- Holds an optional outside hose kit on the turning shoulder of a robot arm. The kit has a 12 mm fitting, which points sideways round the shoulder.
- The shoulder is an upright cylinder of 184 mm diameter. It has two M4 threads, one above the other, 38 and 48 mm above the fixed lid beneath, with 6 mm of usable depth.
- The shoulder turns over that lid, so at least 25 mm must stay free above it for fingers.
- Hoses pull with up to 50 N in any direction.
- The fitting's middle should stand 45 to 60 mm off the cylinder, so that a spanner fits.
- People work within reach. 200 a year.

The bracket needs an upright foot, an arm and an upright eye at right angles to the foot. Two folds in one 4 mm blank of 304 give all three, with no weld and no paint to chip.

The foot hangs 36 mm from the arm's top, with 4.5 mm holes 19 and 29 mm down. On those threads its lower edge stays 31 mm above the lid. The arm reaches 80 mm out. The eye folds down from one long edge, and its hole is 52 mm from the cylinder. The hole is 12.5 mm, since one of 12 mm would leave the 12 mm fitting no play.

A 50 N pull down there puts 2,600 N mm on the 30 x 4 mm foot, or 39 MPa beside its upper screw.

The flat foot touches the round shoulder only along a line and stands about 1.1 mm off where its rounded edges begin. The screws must be tight to stop it rocking, which I accept for a light hose.

On a turning shoulder within people's reach, square corners and edges can cut. So the free corners of foot, arm and eye have 5 mm radii, and all outer edges are rounded by 1 mm. A notch at either end of the eye's fold, 3 mm deep with 2 mm inner radii, lets this rounding run on from arm to eye with no sharp point between. Beside the inner notch the arm is still 19 mm wide, and the same pull bends it at 22 MPa. The holes are only deburred, so that the screws' heads keep their full seat.

CAD program (build123d, mm):

```python
"""Hose bracket. Takes an outside hose kit. It turns with the shoulder, which would otherwise strike it.

The arm's top lies on z = 0, 67 above the lid, and the foot's back on y = 0, against the shoulder; the arm points to -y."""

from math import hypot, radians, tan
from build123d import *

HOSE_BRACKET = dict(level=-52, reach=80, width=30, drop=36, t=4, screws=(19, 29))
CORNER, EDGE = 5, 1  # radii of the free corners and of all outer edges: people work within reach
NOTCH = (3, 2)  # at either end of the eye's fold: depth, inner radius
CLEARANCE = {3: 3.4, 4: 4.5, 5: 5.5, 6: 6.6, 8: 9, 10: 11, 12: 13.5}
DOWN = (0, 0, -1)


def corners(width, height, x=0, y=0):
    return [(x + sx * width / 2, y + sy * height / 2) for sx, sy in ((-1, -1), (1, -1), (1, 1), (-1, 1))]


def plate(outline, t, at=Plane.XY):
    """A third number rounds that corner."""
    with BuildSketch(at) as flat:
        Polygon(*[p[:2] for p in outline], align=None)
        for x, y, *radius in outline:
            if radius:
                fillet(min(flat.vertices(), key=lambda v: hypot(v.X - x, v.Y - y)), radius[0])
    extrude(flat.sketch, t, dir=at.z_dir)


def rounds(places, d, t, at=Plane.XY):
    """Round holes through a sheet."""
    with BuildSketch(at) as flat:
        with Locations(*places):
            Circle(d / 2)
    extrude(flat.sketch, t, dir=at.z_dir, mode=Mode.SUBTRACT)


def setback(angle, t, r=None):
    """From the outer corner of a fold to where its radius begins."""
    return ((r or t) + t) * tan(radians(abs(angle)) / 2)


def fold(face, a, b, angle, t, r=None):
    """Bends a sheet along its edge a to b, toward its thickness if the angle is positive. Gives the plane of the next panel, which lies left of that edge."""
    a, b = (face.from_local_coords(p) for p in (a, b))
    edge = Plane(a, x_dir=b - a, z_dir=face.z_dir)
    hinge = Axis(a + face.z_dir * (t + (r or t) if angle > 0 else -(r or t)), edge.x_dir * (1 if angle > 0 else -1))
    revolve(Face(Wire.make_polygon([a, b, b + face.z_dir * t, a + face.z_dir * t])), hinge, abs(angle))
    turn = lambda v: v.rotate(Axis((0, 0, 0), hinge.direction), abs(angle))
    return Plane(hinge.position + turn((a + b) / 2 - hinge.position), x_dir=edge.x_dir, z_dir=turn(edge.z_dir))


def lip(face, a, b, angle, depth, t, r=None):
    """A flange with rounded free corners, depth from the outer corner."""
    panel, flat = fold(face, a, b, angle, t, r), depth - setback(angle, t, r)
    outline = corners(hypot(b[0] - a[0], b[1] - a[1]), flat, y=flat / 2)
    plate([*outline[:2], *((*p, CORNER) for p in outline[2:])], t, at=panel)
    return panel


b = HOSE_BRACKET
t, half, start = b["t"], b["width"] / 2, setback(90, b["t"])
top = Plane((0, 0, 0), x_dir=(1, 0, 0), z_dir=DOWN)
neck = start - half + NOTCH[0]
with BuildPart() as bracket:
    plate([(-half, start), (half, start), (half, b["reach"], CORNER), (neck, b["reach"], CORNER), (neck, b["reach"] - 10, NOTCH[1]), (start - half, b["reach"] - 10),
           (start - half, 34), (neck, 34, NOTCH[1]), (neck, 30, NOTCH[1]), (-half, 24, CORNER)], t, at=top)
    foot = lip(top, (half, start), (-half, start), 90, b["drop"], t)
    rounds([(0, z - start) for z in b["screws"]], CLEARANCE[4], t, foot)
    eye = lip(top, (start - half, 34), (start - half, b["reach"] - 10), 90, b["drop"], t)
    rounds([(0, 16)], 12.5, t, eye)  # 0.5 of play for the fitting
    fillet(bracket.edges().filter_by(Axis.X).group_by(Axis.Y)[0], EDGE)  # from the arm's end it runs on round the whole outline, which has no sharp corner

result = bracket.part
```
